Through this window the operator watches the glow in a vacuum plasma chamber. We need 60 a year.

Everything is centred on the window's axis. The door has an opening of 125 mm, and outside that a round seat lined to 150.4 mm. In a groove 2 mm deep in the seat's floor lies an O-ring, 130 mm inside with 4 mm cord, and round the groove, on the floor itself, a soft ring 1 mm thick, from 141 to 150 mm across. From outside, a clamping ring presses on a 1 mm plastic screen over the window. Its recess can be cut to suit your thickness.

The full atmosphere bears on the outside while the inside is at 10 Pa, and the load comes and goes with every batch. The inner face sees warm oxygen or argon plasma and is wiped weekly. CF4 may also be used. Leave a wide margin against a break.

Quartz glass barely expands, so heating by the glow doesn't crack it, and oxygen and argon plasma leave it clear. CF4 plasma slowly etches it; how fast is to be tested.

Thickness follows from the atmosphere. The disc rests on the soft ring's inner edge, at a radius of 70.5 mm, so its stress is 1.19 x 0.101 x 70.5² / 12² = 4.1 MPa at 12 mm. Quartz is nominally good for some 50 MPa, but scratches from wiping and repeated loading weaken glass, so I keep this wide margin. At 6 mm the stress would be four times as high.

The diameter is 150 mm, which leaves 0.2 mm all round in the lined seat and covers the whole soft ring.

The disc is cut from polished plate, so the O-ring meets a smooth face without further work. The rim is ground round, and both edges get a 0.5 mm bevel, because cracks start from chipped edges.

The part in FreeCAD (millimetres):

```python
"""Viewport glass."""

import FreeCAD as App
import Part
from FreeCAD import Vector

GLASS_D = 150
GLASS_T = 12
GLASS_BEVEL = 0.5

glass = Part.makeCylinder(GLASS_D / 2, GLASS_T, Vector(0, 0, 0))
rims = [e for e in glass.Edges if isinstance(e.Curve, Part.Circle)]
glass = glass.makeChamfer(GLASS_BEVEL, rims)

result = glass
Part.show(result)
```
